Behind a robot's elbow, four motors and their plugs need protection from splashes and knocks, with quick access for service. Take the forearm's axis as origin, x toward the lower arm, y up and z forward from the elbow joint's axis: the elbow casting has flanks at x = ±170, a top at y = 113 with 26 mm corners cut at 45°, and M5 threads at z = 47 in the middle of both corner slopes, in the top at x = −87, and in the far flank at y = −44 and 66, while the motors reach back to z = −135 and down to y = −263. On the near side the casting's rim reaches back to about z = −34 above y = 12, and the joint fills that side below; a cable bracket occupies the underside from x = 68 outward at y = −315, and 300 covers a year must each slide on from behind. Two 20 mm blanking plugs snap into the cover's top, at x = −120, z = −112 and at x = −11, z = −99.

A shallow box open to the front slides over the casting and needs only the five given screws. I cut it from 1.9 mm steel sheet and fold it in one piece, because 300 a year doesn't pay for a pressing tool.

The back panel's inner face lies at z = −140, 5 mm behind the motors. Flanges follow the top, both corner slopes and the far side, and reach forward to z = 56 to overlap the casting where the threads are. The far flange steps back to z = 14 lower down. The top flange has a 20 mm hole for each blanking plug.

On the near side the flange starts at y = 13 and stops at z = −36, just short of the casting's rim; below that the joint needs the opening. The bottom flange ends at x = 63, 5 mm before the cable bracket.

Each flange is relieved by 1 mm at its ends so that it folds freely, and the seams stay unwelded. Left open, the four seams beside the corner slopes would gape by 3.4 mm and let splashes drip onto the motors. I have them filled over their whole length with polyurethane sealant after coating, and wiped slightly hollow on the inside so that the cover still slides over the casting's corners. At 344 × 432 mm the piece is too large for our tumbler, so the blank's edges are broken by hand before folding. It is then folded and powder-coated, and the sealant goes in last.

CAD program (CadQuery, mm):

```python
"""Elbow cover. x and y are the brief's; z = 0 is the outer face of the back panel, at z = -142 in the brief."""

import math
import cadquery as cq

SHEET, SHEET_R = 1.9, 2  # covers: thickness, inside radius
ELBOW_HALF = 168
ELBOW_TOP = 113
COVER_REAR, COVER_FRONT, COVER_SHORT_FRONT, COVER_BOTTOM, COVER_CORNER, COVER_NEAR_EDGE, COVER_NEAR_FRONT = -142, 56, 14, -315, 26, 12, -36
COVER_PORT = (124, -92)  # where the harness enters from below, through a bracket on the casting: across, along the forearm
COVER_PLUGS, COVER_PLUG_D = [(-120, -112), (-11, -99)], 20  # in its top
CLEARANCE = {3: 3.4, 4: 4.5, 5: 5.5, 6: 6.6, 8: 9, 10: 11, 12: 13.5, 16: 17.5}

COVER_SCREW_Z = COVER_FRONT - 9
COVER_TOP_SCREW = -87
COVER_SIDE_SCREWS = (-44, 66)


def flap(a, b, depth, *holes, cut_back=()):
    """A flange along the edge from a to b, relieved at both ends; its holes are measured from b."""
    relief = 1
    back = (cq.Vector(*a) - cq.Vector(*b)).normalized()
    width = math.dist(a, b) - 2 * relief
    bend = SHEET + SHEET_R
    corners = [(width, depth, 3), *(cut_back or [(0, depth, 3)])]  # x, y, radius

    flange = (
        cq.Workplane("XZ", origin=(0, bend, bend))
        .polyline([(0, 0), (width, 0), *((u, v) for u, v, r in corners)])
        .close()
    )
    for u, v, d in holes:
        flange = flange.moveTo(u - relief, v).circle(d / 2)
    flange = flange.extrude(SHEET)
    for u, v, r in corners:
        corner_edge = cq.selectors.NearestToPointSelector((u, SHEET_R + SHEET / 2, bend + v))
        flange = flange.edges(corner_edge).fillet(r)

    curve = (
        cq.Workplane("XZ")
        .rect(width, SHEET, centered=False)
        .revolve(90, (0, bend), (1, bend))
    )
    place = cq.Location(cq.Plane(origin=cq.Vector(*b) + back * relief, xDir=back, normal=(0, 0, 1)))
    return curve.union(flange).val().moved(place)


x, top, bottom = ELBOW_HALF + 2 - SHEET_R, ELBOW_TOP - SHEET_R, COVER_BOTTOM + SHEET_R
cut = COVER_CORNER - SHEET_R * (2 - math.sqrt(2))
start = COVER_REAR + SHEET + SHEET_R
deep, short, hole = COVER_FRONT - start, COVER_SHORT_FRONT - start, COVER_SCREW_Z - start
corner = top - cut  # the seams between the flanges are left unwelded; the four beside the slopes are filled with sealant after coating, which isn't drawn
slope_hole = (cut / math.sqrt(2), hole, CLEARANCE[5])

flaps = [
    flap((x, corner), (x - cut, top), deep, slope_hole),
    flap((cut - x, top), (-x, corner), deep, slope_hole),
    flap((x, COVER_NEAR_EDGE), (x, corner), COVER_NEAR_FRONT - start),
    flap(
        (x - cut, top), (cut - x, top), deep,
        (COVER_TOP_SCREW + x - cut, hole, CLEARANCE[5]),
        *((u + x - cut, z - start, COVER_PLUG_D) for u, z in COVER_PLUGS),
    ),
    flap((-x, bottom), (COVER_PORT[0] - 60, bottom), short - 24),
    flap(
        (-x, corner), (-x, bottom), deep,
        *((y - bottom, hole, CLEARANCE[5]) for y in COVER_SIDE_SCREWS),
        cut_back=[(248, deep, 6), (206, short, 6), (0, short, 3)],
    ),
]

result = (
    cq.Workplane("XY")
    .polyline([(x, bottom), (x, corner), (x - cut, top), (cut - x, top), (-x, corner), (-x, bottom)])
    .close()
    .extrude(SHEET)
)
for flange in flaps:
    result = result.union(cq.Workplane(obj=flange))
```
